It closes a robot's left wheel well from above; 100,000 a year. Datum: body centre at floor level; x left, y rearward, z up, mm.

- The well ends at z 30. Inside: x 83.5 to 106.5 from y −66 to −35.5, then to x 123.5 until y 33. 2.9 screws: (94, −72.4), (91, 39.6), (117, 39.6).
- A wheel arm pivots at y −48.3, z 30, on journals of 28.4 (inner wall) and 8 (outer wall); the lower half-bearings exist.
- Standing, the arm's top at y 0, z 47.6, x 88 to 104 pushes up with 11 N. Dropped 20°, its horn must stop at y −35.4, z 54, x 86 to 91.
- The 60 tyre, axle at y 0, z 30, spans x 105.5 to 121.5.
- A spring pulls 10 N forward on a 4 mm post at (95.5, 26), z 56; steady its top (z 63.8). Its front hook hangs on a 4 mm peg of the arm, at y −48.3, z 56 when standing, with its open end at x 100.2; keep the hook on.
- Hold a switch, 12.8 high, 5.8 wide, 6.5 deep: centre x 86.5, z 58, front y −34.3. Its lever, 2.8 wide, springs forward to y −37.6 and must meet the horn; its tabs stand out 3.5 behind, and their wires leave through the inner wall.
- Ceiling: z 65.

The arm needs closed bearings and two stops, and all of them can hang from one cover. I make it a hood with 2.35 mm walls and a 2 mm roof, whose top is at z 64. Its lower edge has two half-bores, 28.8 and 8.3 mm, that complete the bearings, so the arm drops in from above without loose bearing caps.

A rib under the roof, right over the axle, takes the robot's weight from the arm. A block beside the inner wall stops the horn at full drop. The same block holds the switch: its pocket narrows from 5.9 to 5.7 mm, so the 5.8 mm switch is pressed in from above and needs no screws.

The spring would bend a free-standing post, so a socket in the roof holds its top. Another rib keeps the spring's hook on the arm.

ABS is stiff and cheap enough. Everything opens up or down, so an injection mould without slides forms it.

The part in FreeCAD (millimetres):

```python
"""Left wheel housing."""

import math
import FreeCAD as App
import Part
from FreeCAD import Vector

WALL = 2.5
THIN = 1.6
DRAFT = 0.5
SHUT_OFF = 3.5  # lean of the edges along which one mould half shuts on the other
RIB_BLEND = 0.7
CLEAR = 3.2
BOSS = 6.2
PINION = 12
WHEEL = 48
FINE = 0.5
COARSE = 0.6
SWELL = 0.1  # added to each centre distance of the gears inside the arm, as nylon swells with water
STAGE = FINE * (PINION + WHEEL) / 2 + SWELL
ARM = 2 * STAGE + COARSE * (PINION + WHEEL) / 2 + SWELL
PLATE = 2
CASE_END = 18.3
OUTPUT_R = 17.8
WHEEL_D = 60
AXLE_Z = WHEEL_D / 2
ARM_X = 86
DROP = 20
COLLAR_D, STUB_D, HORN, HORN_R = 28.4, 8, 26, 4
WELL_IN, ARM_OUT, WHEEL_OUT, ARM_FRONT, WHEEL_FRONT, WHEEL_REAR, HOOD_ROOF = 83.5, 106.5, 123.5, -66, -35.5, 33, 62
HOOD_SCREWS = [(94, -72.4), (91, 39.6), (117, 39.6)]
SPRING_X = 95.5
ANCHOR_Y = 26
PEG_D = 4
PEG_SOCKET_Z = 60
HORN_STOP = HORN * math.sin(math.radians(DROP)) + HORN_R - ARM  # y of the horn's back with the wheel fully dropped
TRIP_L = 12.8
TRIP_T = 5.8
TRIP_H = 6.5
TRIP_TAB = 3.5
TRIP_X = 86.5
TRIP_Y = HORN_STOP + 1.1
TRIP_Z = 58
TRIP_LEVER_W = 2.8

X = Vector(1, 0, 0)
Z = Vector(0, 0, 1)


def lean(height):
    """How far a shut-off leans over this height."""
    return height * math.tan(math.radians(SHUT_OFF))


def rect(x0, x1, y0, y1):
    return [(x0, y0), (x1, y0), (x1, y1), (x0, y1)]


def bar(start, end, width, z, height):
    """An upright slot-shaped bar; it runs along y between the two centres."""
    x, r = start[0], width / 2
    y0, y1 = sorted((start[1], end[1]))
    a, b = Vector(x + r, y0, z), Vector(x + r, y1, z)
    c, d = Vector(x - r, y1, z), Vector(x - r, y0, z)
    outline = Part.Wire([
        Part.makeLine(a, b),
        Part.Arc(b, Vector(x, y1 + r, z), c).toShape(),
        Part.makeLine(c, d),
        Part.Arc(d, Vector(x, y0 - r, z), a).toShape(),
    ])
    return Part.Face(outline).extrude(Vector(0, 0, height))


def prism(corners, start, end, draft=DRAFT, tip=0):
    """Raises a square-cornered, counterclockwise outline from one height to another; it narrows on the way by the draft.
    A third number rounds that corner; tip rounds the prism's end, or a pocket's floor."""
    way = Vector(0, 0, end - start)
    inset = abs(end - start) * math.tan(math.radians(draft))
    points = [Vector(c[0], c[1], start) for c in corners]
    faces, posts = [], []
    for i, corner in enumerate(corners):
        foot = points[i]
        along = (foot - points[i - 1]).normalize()
        away = (points[(i + 1) % len(points)] - foot).normalize()
        inward = Z.cross(along) + Z.cross(away)
        head = foot + inward * inset + way
        if len(corner) == 3:
            radius = corner[2]
            bulge = 1 - math.sqrt(0.5)
            first = (foot - along * radius, head - along * (radius - inset))
            middle = (foot + inward * (radius * bulge), head + inward * ((radius - inset) * bulge))
            last = (foot + away * radius, head + away * (radius - inset))
            faces.append(Part.makeLine(*first).revolve(foot + inward * radius, Z, 90))
            posts.append((first, middle, last))
        else:
            posts.append(((foot, head), None, (foot, head)))

    rims = ([], [])
    for i, (first, middle, last) in enumerate(posts):
        before = posts[i - 1][2]
        faces.append(Part.Face(Part.makePolygon([before[0], first[0], first[1], before[1], before[0]])))
        for level, rim in enumerate(rims):
            rim.append(Part.makeLine(before[level], first[level]))
            if middle:
                rim.append(Part.Arc(first[level], middle[level], last[level]).toShape())
    caps = [Part.Face(Part.Wire(rim)) for rim in rims]

    shell = Part.Shell(faces + caps)
    body = Part.Solid(shell)
    if body.Volume < 0:
        shell.reverse()
        body = Part.Solid(shell)
    if tip:
        body = body.makeFillet(tip, [e for e in body.Edges if abs(e.CenterOfMass.z - end) < 0.001])
    return body


def cored(diameter, place, start, end):
    """Hole of a core pin that enters at start; it has its size halfway down."""
    change = (end - start) * math.tan(math.radians(DRAFT)) / 2
    return Part.makeCone(diameter / 2 + change, diameter / 2 - change, end - start, Vector(place[0], place[1], start))


def wheel_well(grow=0):
    x0, x1, x2, y0, y1, y2 = WELL_IN - grow, ARM_OUT + grow, WHEEL_OUT + grow, ARM_FRONT - grow, WHEEL_FRONT - grow, WHEEL_REAR + grow
    return [(x0, y0, 1 + grow), (x1, y0, 1 + grow), (x1, y1), (x2, y1, 1 + grow), (x2, y2, 1 + grow), (x0, y2, 1 + grow)]


def arm_bearings():
    """The split bores in which a wheel arm swings, half in the chassis and half in the housing."""
    collar_x, stub_x = WELL_IN - WALL - 1, ARM_X + CASE_END
    collar = Part.makeCylinder((COLLAR_D + 0.4) / 2, ARM_X - collar_x, Vector(collar_x, -ARM, AXLE_Z), X)
    stub = Part.makeCylinder((STUB_D + 0.3) / 2, ARM_OUT + WALL + 1 - stub_x, Vector(stub_x, -ARM, AXLE_Z), X)
    return [collar, stub]


def trip_pocket():
    """The wheel-drop switch's seat in the left housing, with the ways of its lever and its wires."""
    slot, back, top, low = TRIP_LEVER_W / 2 + 0.5, TRIP_Y + TRIP_H + TRIP_TAB + 5.5, HOOD_ROOF + 2, TRIP_Z - TRIP_L / 2
    mouth = slot + lean(top - low)
    half = (TRIP_T + 0.14) / 2
    seat_front, seat_back = TRIP_Y - 0.07, TRIP_Y + TRIP_H + 0.07
    outside = WELL_IN - WALL - 1
    seat = prism([
        (TRIP_X - half, seat_front),
        (TRIP_X + half, seat_front),
        (TRIP_X + half, seat_back),
        (TRIP_X + slot, seat_back),
        (TRIP_X + slot, back),
        (outside, back),
        (outside, back - 6),
        (TRIP_X - slot, back - 6),
        (TRIP_X - slot, seat_back),
        (TRIP_X - half, seat_back),
    ], top, low)
    lever = prism(rect(TRIP_X - mouth, TRIP_X + mouth, HORN_STOP - 3.7, TRIP_Y + 2), top, low, SHUT_OFF)
    return seat.fuse(lever).removeSplitter()


pocket, anchor = trip_pocket(), (SPRING_X, ANCHOR_Y)

housing = prism(wheel_well(WALL + 0.05), AXLE_Z, HOOD_ROOF + 2, tip=2)
for x, y in HOOD_SCREWS:
    housing = housing.fuse(bar((x, y), (x, y - math.copysign(4, y)), BOSS + 0.4, AXLE_Z, 2))
housing = housing.removeSplitter()
housing = housing.cut(prism(wheel_well(0.2), AXLE_Z, HOOD_ROOF, tip=RIB_BLEND))
for x, y in HOOD_SCREWS:
    housing = housing.cut(Part.makeCylinder(CLEAR / 2, 2, Vector(x, y, AXLE_Z)))

housing = housing.fuse(prism(rect(ARM_X + 14.5, ARM_X + 16.3, -7, 7), HOOD_ROOF, AXLE_Z + OUTPUT_R - 0.1))  # the robot's weight rests on the arm here
housing = housing.fuse(prism(rect(WELL_IN - 1, ARM_X + PLATE + 3.5, HORN_STOP - 0.07, pocket.BoundBox.YMax + THIN), HOOD_ROOF, TRIP_Z - TRIP_L / 2 - 1.4))  # its front is the stop of the drop
housing = housing.removeSplitter().cut(pocket)
housing = housing.fuse(prism(rect(ARM_X + 14.5, ARM_X + 16.3, -ARM - HORN_R, HORN_STOP), HOOD_ROOF, AXLE_Z + HORN - 4))  # keeps the spring's hook on its peg
housing = housing.fuse(Part.makeCylinder((PEG_D + 4) / 2, HOOD_ROOF - PEG_SOCKET_Z, Vector(SPRING_X, ANCHOR_Y, PEG_SOCKET_Z)))  # socket for the top of the spring's anchor
housing = housing.removeSplitter()
housing = housing.cut(cored(PEG_D - 0.1, anchor, PEG_SOCKET_Z, HOOD_ROOF + 2))
lead_in = (PEG_D + 0.6) / 2
housing = housing.cut(Part.makeCone(lead_in, lead_in - 0.5 * math.tan(math.radians(40)), 0.5, Vector(SPRING_X, ANCHOR_Y, PEG_SOCKET_Z)))
for bore in arm_bearings():
    housing = housing.cut(bore)

result = housing.removeSplitter()
Part.show(result)
```
